Anglers set their drag range with this dial, on the end of a fishing reel's spool shaft.

Datum: the floor of the round cup it sits on. The cup is 12.05 mm inside, 16 mm outside and 2.8 mm deep. The shaft ends in an M3 x 0.5 thread with a 2 mm point, 1.6 mm long, whose tip stands 8.1 mm above the floor. One turn further in, the dial must come to a hard stop on that tip.

A 10 x 1 O-ring between dial and cup keeps the setting. Round the cup is a lever rim, 23.6 mm across with a 21.6 mm recess, whose top is at most 4.5 mm above the floor. The crank arm sweeps past at 15.5 mm, and cup and dial rise 1.1 mm toward it. The crank's turning sleeve, 24.4 mm across, stands beside the dial, 26.4 mm from axis to axis.

The shaft pulls with up to 612 N. Wet fingers, salt spray; 1,200 a year.

Wet fingers need a wide, rough rim, and the stop needs a hole of exact depth. Both come easily in a part turned from 26 mm bar. I use 6061-T6. It is anodised, about 0.01 mm thick, and its thread is greased before it goes on the reel: bare, it would corrode in salt spray against the stainless steel cup and shaft and could seize. The film takes about 0.02 mm off the thread's pitch diameter, which is all the play that the tightest M3 pair has, so the thread is tapped oversize and gauged to 6H after anodising.

The rim is 24.8 mm across with 60 shallow grooves, and clears the crank's sleeve by 1.8 mm. It starts 6.6 mm up, clear of the lever. The top is at 11 mm, so at full lift the crank arm still passes about 3.5 mm away. A 21.2 mm skirt below the rim enters the lever's recess, and only leaves it near full lift.

An 11.8 mm boss fits in the cup. Its groove has a 10.35 mm root, which squeezes the 1 mm O-ring by 0.15 mm.

The M3 hole is 8.6 mm deep with a flat floor, 0.5 mm beyond the shaft's tip: one turn of the thread. At the stop 7 mm of thread is engaged, so even 612 N shears the aluminium at under 15 MPa. A ring-shaped hollow from below takes out weight and leaves about 1.3 mm under the top.

The model, in FreeCAD:

```python
"""Dial."""

import math

import FreeCAD as App
import Part
from FreeCAD import Vector

FRAME_R = 32.5
STEM_D = 3
DIAL_SEAL = 1.4
DIAL_DEEP = 8.6
DIAL_R, DIAL_H, DIAL_RIBS = 12.4, 11, 60
DIAL_HOLLOW = 12.2, 19, 9.4


def groove(root, z, width):
    outer = Part.makeCylinder(FRAME_R, width, Vector(0, 0, z))
    return outer.cut(Part.makeCylinder(root / 2, width, Vector(0, 0, z)))


def make_ring(inside, outside, width):
    return Part.makeCylinder(outside / 2, width).cut(Part.makeCylinder(inside / 2, width))


points = [Vector(x, 0, z) for x, z in (
    (0, DIAL_H), (0, 0), (5.9, 0), (5.9, 3.1), (10.6, 3.1), (10.6, 6.6), (DIAL_R - 0.4, 6.6), (DIAL_R, 7), (DIAL_R, 10),
    (DIAL_R - 0.5, 10.5))]
top, rim = points[0], points[-1]
chord = top - rim
sag = 142 - math.sqrt(142 ** 2 - (chord.Length / 2) ** 2)
crown = (rim + top) * 0.5 + Vector(chord.z, 0, -chord.x) * (sag / chord.Length)
profile = Part.Wire(Part.makePolygon(points).Edges + [Part.Arc(rim, crown, top).toShape()])
dial = Part.Face(profile).revolve(Vector(0, 0, 0), Vector(0, 0, 1), 360)

rib = Part.makeCylinder(0.5, DIAL_H - 6.5, Vector(DIAL_R + 0.2, 0, 6.5))
ribs = [rib.rotated(Vector(0, 0, 0), Vector(0, 0, 1), i * 360 / DIAL_RIBS) for i in range(DIAL_RIBS)]
stem = Part.makeCylinder(STEM_D / 2, DIAL_DEEP)  # M3, 6H after anodising, with a flat floor that stops the preset

result = (
    dial.cut(ribs)
    .cut(make_ring(*DIAL_HOLLOW))
    .cut(groove(10.35, DIAL_SEAL - 0.7, 1.4))
    .cut(stem)
)
Part.show(result)
```
